- Job: the moving table of a linear slide; joins the customer's fixture to eight guide blocks.
- Datum: the blocks' top faces, middle of the table.
- Blocks: 26 wide, steel core 28 long, centres at ±24 and ±67 along, ±36 across; M3 threads on 20 x 17.
- Fixture: six M5 screws at 0 and ±75 along, ±36 across, on a face 12 up.
- Nut bracket and shim below, top face 1 down: M5 at 70.5 and 83 along, ±18 across; cross rib 6 x 30 at 60 along.
- Second bracket, same height: M3 at -83 and -75 along, ±18 across; cross rib 6 x 30 at -66. Both ribs rise up to 1.7 into the table.
- Bellows begin 90 from the middle at each end.
- Loads: 8,000 N down or sideways, 2,100 N along, 6,000 N along at an overrun.
- Dust and chips; 200 a year, other lengths later.

The load comes down in two lines above the blocks, so the table needs height only there. An 8 mm deck with two strips, 8 wide and 5 high, carries it straight into the blocks. That section is constant, so it is extruded in 6063-T6 and sawn to 180. Underside and strips are milled.

The strips lie between the blocks' screw rows, 17 apart, so all 32 M3 heads sink into the deck beside them. The fixture's M5 threads end 9 mm down, and only their 4.2 mm pilot holes run on through strip and deck. At ±75 these open onto the blocks, 12 mm below the fixture's face. A thread right through would let a longer screw press on a block and strain its M3 screws; here such a screw jams 3 mm short of the block. A jammed screw doesn't clamp the fixture, so the slide's instructions must limit the fixture's screws to 8 mm in the table. That much thread in 6063-T6 strips at about 9 kN, and an M5 screw of class 8.8 is tightened to about 7 kN.

The blocks stand 1 mm deep in grooves 26.06 wide. The outer lip of a groove is only 1 mm wide, but for either side direction one row bears on its solid inner shoulder.

Slots 6 wide and 2 deep take the brackets' ribs, so thrust does not rest on screw friction. They are 38 long for a 30 mm rib, which lets the nut centre itself sideways before its screws are tightened.

The model, in FreeCAD:

```python
"""Carriage. Its middle is the origin; z = 0 is the deck's underside, 1 below the blocks' top faces."""

import FreeCAD as App
import Part
from FreeCAD import Vector

WIDTH = 100
TOP_Z = 60
CLEAR = {3: 3.4, 4: 4.5, 5: 5.5}
COUNTERBORE = {3: (6, 3.3), 5: (10, 5.3)}  # diameter, depth
PROFILE_R = 0.4
GROOVE_PLAY = 0.06
RAIL_Y, RAIL_Z = 36, 32
BLOCK_W = 26
BLOCK_H = 16
BLOCK_SUNK = 1  # the blocks stand in grooves of the carriage, which take the side load
BLOCK_HOLES = (20, 17)
BLOCK_XS = (-67, -24, 24, 67)  # from the carriage's middle
CARRIAGE_X, CARRIAGE_L = 272, 180
DECK_Z, DECK_T = RAIL_Z + BLOCK_H - BLOCK_SUNK, 8
STRIP_W, STRIP_H = 8, TOP_Z - DECK_Z - DECK_T
LOAD_HOLE_PITCH = 75
LOAD_THREAD, LOAD_PILOT_D = 9, 4.2  # the thread ends 3 above the blocks, so that no screw presses on them
SIDE_GROOVE_W, SIDE_GROOVE_DEEP = 1.4, 0.7
BRACKET_SCREW_Y = 18
NUT_SCREW_XS, TAIL_SCREW_XS = (70.5, 83), (-83, -75)  # from the carriage's middle
CARRIAGE_FAR, CARRIAGE_NEAR = CARRIAGE_X - CARRIAGE_L / 2, CARRIAGE_X + CARRIAGE_L / 2
BRACKET_L = 36
RIB_W = 6
NUT_RIB_AT, TAIL_RIB_AT = 6, 24  # from the bracket's end towards -x
RIB_SLOT_L, RIB_SLOT_DEEP = 38, 2  # long enough to centre the nut
NUT_X = CARRIAGE_NEAR - BRACKET_L  # the nut bracket's end towards -x
RIB_XS = (CARRIAGE_FAR + TAIL_RIB_AT - CARRIAGE_X, NUT_X + NUT_RIB_AT - CARRIAGE_X)  # from the carriage's middle


def pair(y, z, datum=0):
    """A place and its mirror image in the middle plane, with z counted from datum."""
    return [(-y, z - datum), (y, z - datum)]


def corners(a, b, centre=(0, 0)):
    return [(centre[0] + i * a, centre[1] + j * b) for i, j in ((-1, -1), (1, -1), (1, 1), (-1, 1))]


BLOCKS = [(x, y) for y in (-RAIL_Y, RAIL_Y) for x in BLOCK_XS]
BLOCK_PATTERN = corners(BLOCK_HOLES[0] / 2, BLOCK_HOLES[1] / 2)
BLOCK_SCREWS = [(x + dx, y + dy) for x, y in BLOCKS for dx, dy in BLOCK_PATTERN]
LOAD_HOLES = [(k * LOAD_HOLE_PITCH, y) for y in (-RAIL_Y, RAIL_Y) for k in (-1, 0, 1)]
NUT_SCREWS = [(x, y) for x in NUT_SCREW_XS for y in (-BRACKET_SCREW_Y, BRACKET_SCREW_Y)]
TAIL_SCREWS = [(x, y) for x in TAIL_SCREW_XS for y in (-BRACKET_SCREW_Y, BRACKET_SCREW_Y)]


def at_height(z, places):
    return [Vector(x, y, z) for x, y in places]


def drill(top, d, deep):
    return Part.makeCylinder(d / 2, deep, top - Vector(0, 0, deep))


def counterbore(top, size, through):
    return [drill(top, CLEAR[size], through), drill(top, *COUNTERBORE[size])]


def carriage_section(stock=0):
    """The deck with its two strips; the extrusion has stock underneath and on the strips."""
    strip_top = DECK_T + STRIP_H + stock
    half = [
        (WIDTH / 2, -stock),
        (WIDTH / 2, DECK_T),
        (RAIL_Y + STRIP_W / 2, DECK_T),
        (RAIL_Y + STRIP_W / 2, strip_top),
        (RAIL_Y - STRIP_W / 2, strip_top),
        (RAIL_Y - STRIP_W / 2, DECK_T),
    ]
    outline = half + [(-y, z) for y, z in reversed(half)]
    section = Part.Face(Part.makePolygon([Vector(y, z, 0) for y, z in outline + outline[:1]]))
    grooves = []
    for y, z in pair(WIDTH / 2, DECK_T / 2):
        ellipse = Part.Ellipse(Vector(y, z, 0), SIDE_GROOVE_DEEP, SIDE_GROOVE_W / 2)
        grooves.append(Part.Face(Part.Wire(ellipse.toShape())))
    return section.cut(grooves).Faces[0]


def rib_slot(x):
    r = RIB_W / 2
    y = RIB_SLOT_L / 2 - r
    outline = [
        Part.LineSegment(Vector(x + r, -y, 0), Vector(x + r, y, 0)),
        Part.Arc(Vector(x + r, y, 0), Vector(x, y + r, 0), Vector(x - r, y, 0)),
        Part.LineSegment(Vector(x - r, y, 0), Vector(x - r, -y, 0)),
        Part.Arc(Vector(x - r, -y, 0), Vector(x, -y - r, 0), Vector(x + r, -y, 0)),
    ]
    return Part.Face(Part.Wire([e.toShape() for e in outline])).extrude(Vector(0, 0, RIB_SLOT_DEEP))


# section's x along y, its y along z
upright = App.Placement(Vector(-CARRIAGE_L / 2, 0, 0), App.Rotation(Vector(1, 1, 1), 120))
carriage = carriage_section().transformed(upright.toMatrix()).extrude(Vector(CARRIAGE_L, 0, 0))
carriage = carriage.makeFillet(PROFILE_R, [
    e for e in carriage.Edges
    if abs(e.CenterOfMass.z - DECK_T) < 0.01 and abs(e.Length - CARRIAGE_L) < 0.01
])

holes = []
for top in at_height(DECK_T, BLOCK_SCREWS + TAIL_SCREWS):
    holes += counterbore(top, 3, DECK_T)
for top in at_height(DECK_T, NUT_SCREWS):
    holes += counterbore(top, 5, DECK_T)
for top in at_height(DECK_T + STRIP_H, LOAD_HOLES):
    holes.append(drill(top, 5, LOAD_THREAD))  # M5 for the load
    holes.append(drill(top, LOAD_PILOT_D, DECK_T + STRIP_H))
carriage = carriage.cut(holes)

groove_w = BLOCK_W + GROOVE_PLAY
for y in (-RAIL_Y, RAIL_Y):  # grooves for the blocks
    corner = Vector(-CARRIAGE_L / 2, y - groove_w / 2, 0)
    carriage = carriage.cut(Part.makeBox(CARRIAGE_L, groove_w, BLOCK_SUNK, corner))

carriage = carriage.cut([rib_slot(x) for x in RIB_XS])  # slots for the brackets' ribs

result = carriage
Part.show(result)
```
